- Holds a combat robot's power board, screw switch and weapon controller, so that they are wired at the bench and go in together.
- Datum: the bay's floor at its front wall, on the centreline; x rearward, y right, z up, in mm.
- Front wall: two 6.4 sockets at y -13.5 and 23.5, z 13.5, 3.9 deep.
- Floor: two holes for 2.9 mm screws from below, at x 14.9, y -4 and 14.
- Battery: 62 wide, front face at x 18.8. It must not slide forward.
- Lid: underside at z 43.5; 100 N may press on it.
- Board: 44 x 24, upright across the bay, two screws 37 apart, driven from the rear.
- Switch: 12.7 square and 6.4 deep, with two M2 threads in its back, 8.6 apart across the bay. It sits behind a hole in the 49° sloped front, which is 3 thick; on the outer face the hole is at x 2.3, y 27.8, z 38.1. A key pushes on it.
- Controller: 6 x 30 x 13, taped on.
- Three a year.

One upright panel answers three needs. It is 2 mm thick, 58.8 mm wide and 43.5 mm high: it stops the battery, props the lid and takes the controller on its front. With its two windows it would buckle at about 230 N, against 100 N on the lid. The windows let a driver reach the board's screws from behind. The board goes on before the controller, which then stands in the way of the left screw.

Two 6 mm dowels slide into the front wall's sockets and fix the front end without tools. The board's screws go into the back of the same dowels, so board and robot share two points. Two screws from below, into 9 mm bosses, lock the rear.

The switch sits on a 2.5 mm plate tilted to the slope, so that the key meets it squarely. A cheek runs from the plate down to the floor and takes the key's push; an opening in it lets leads through.

Sloped plate, dowels and bosses in one piece suit PA12 powder printing, which also insulates the board.

CAD program (build123d, mm):

```python
"""Carrier. Board, switch and weapon controller are fixed and wired on it at the bench. It slides forward on two dowels, and walls the battery in.
The origin lies 135.5 ahead of the brief's datum and 7.5 below it; the axes point the same way."""

from math import atan2, degrees, radians, tan
from build123d import *

SIDES = (-1, 1)  # left, right
GAP = 0.2  # between a print and its neighbour
LEAD_IN = 0.3  # chamfer on seats and spigots
M2_CLEAR = 2.4
SMALL_PILOT = 2.2
BODY_TOP = 51
BODY_FRONT = 133
BROW_Z = 40
SLOPE_TOP_X = 142.5
BAY_FRONT = 135.5
BAY_BACK = 179.5
BAY_Z = 7.5
PORT_Y = 27.8
PORT_Z = 45.6
SLOPE = degrees(atan2(BODY_TOP - BROW_Z, SLOPE_TOP_X - BODY_FRONT))
PORT_X = BODY_FRONT + (PORT_Z - BROW_Z) / tan(radians(SLOPE))
SLOPE_WALL = 3
BATTERY_SIZE = (25, 62, 30)
FENCE_X = BAY_BACK - BATTERY_SIZE[0] - 2 * GAP
PANEL_T, PANEL_Y, RAIL_T, DOWEL_D = 2, 29.4, 1.2, 6
CARRIER_SCREWS = [(150.4, -4), (150.4, 14)]
CARRIER_BOSS_D = 7.4
CARRIER_BOSS_H = 9
DOWEL_X = 132
BOARD_HOLES = 37
BOARD_X = 138.5
BOARD_Y = 5
BOARD_Z = 21
SWITCH_W, SWITCH_H, SWITCH_HOLES, SWITCH_BACK_T, SWITCH_DEPTH = 12.7, 6.4, 8.6, 2.5, SLOPE_WALL + GAP
UP = (Align.CENTER, Align.CENTER, Align.MIN)
DOWN = (Align.CENTER, Align.CENTER, Align.MAX)


def port(side, depth=0):
    """A place behind a hole of the sloped front, with z pointing out of it."""
    return Location((PORT_X, side * PORT_Y, PORT_Z), (0, -SLOPE, 0)) * Pos(0, 0, -depth)


BOARD_SCREWS = [BOARD_Y + side * BOARD_HOLES / 2 for side in SIDES]

back, front, cheek_y = port(1, SWITCH_DEPTH + SWITCH_H), FENCE_X - PANEL_T, PANEL_Y - PANEL_T
with BuildPart() as carrier:
    with BuildSketch(Plane.YZ.offset(front)):  # the panel props the lid; its windows let a driver through
        with Locations((0, BAY_Z)):
            Rectangle(2 * PANEL_Y, BODY_TOP - BAY_Z, align=(Align.CENTER, Align.MIN))
        with Locations((BOARD_SCREWS[0], 18)):
            RectangleRounded(10, 14, 2, mode=Mode.SUBTRACT)
        with Locations((BOARD_SCREWS[1] - 1.5, 25)):
            RectangleRounded(10, 26, 2, mode=Mode.SUBTRACT)
    extrude(amount=PANEL_T)
    with Locations(*[(x, y, BAY_Z) for x, y in CARRIER_SCREWS]):
        Cylinder(CARRIER_BOSS_D / 2, CARRIER_BOSS_H, align=UP)
    for y in BOARD_SCREWS:  # a rail and a post for each of the board's screws
        with Locations((BAY_FRONT, y, BAY_Z)):
            Box(front - BAY_FRONT, DOWEL_D + 2, RAIL_T, align=(Align.MIN, Align.CENTER, Align.MIN))
            Box(1.5, DOWEL_D + 2, BOARD_Z - BAY_Z, align=(Align.MIN, Align.CENTER, Align.MIN))
        with Locations(Location((BOARD_X, y, BOARD_Z), (0, 90, 0))):
            Cylinder(DOWEL_D / 2, BOARD_X - DOWEL_X, align=DOWN)
    chamfer(carrier.edges().filter_by(GeomType.CIRCLE).group_by(Axis.X)[0], LEAD_IN)
    with BuildSketch(Plane.XZ.offset(-cheek_y)):  # the cheek takes the push of the switch's key; leads pass through it
        low, high = [(back * Pos(way * SWITCH_W / 2, 0, -1)).position for way in SIDES]
        Polygon((BAY_FRONT, BAY_Z), (FENCE_X, BAY_Z), (FENCE_X, high.Z), (high.X, high.Z), (low.X, low.Z), (BAY_FRONT, low.Z - 3), align=None)
        with Locations((145, 19.3)):
            RectangleRounded(11, 18.4, 2, mode=Mode.SUBTRACT)
    extrude(amount=-PANEL_T)
    with Locations(back):  # the switch is screwed to this plate
        Box(SWITCH_W, SWITCH_W, SWITCH_BACK_T, align=DOWN)
        with GridLocations(0, SWITCH_HOLES, 1, 2):
            Hole(M2_CLEAR / 2, SWITCH_BACK_T)
    with Locations(*[Location((BOARD_X, y, BOARD_Z), (0, 90, 0)) for y in BOARD_SCREWS]):
        Hole(SMALL_PILOT / 2, BOARD_X - DOWEL_X)
    with Locations(*[(x, y, BAY_Z + CARRIER_BOSS_H) for x, y in CARRIER_SCREWS]):
        Hole(SMALL_PILOT / 2, CARRIER_BOSS_H)

result = carrier.part
```
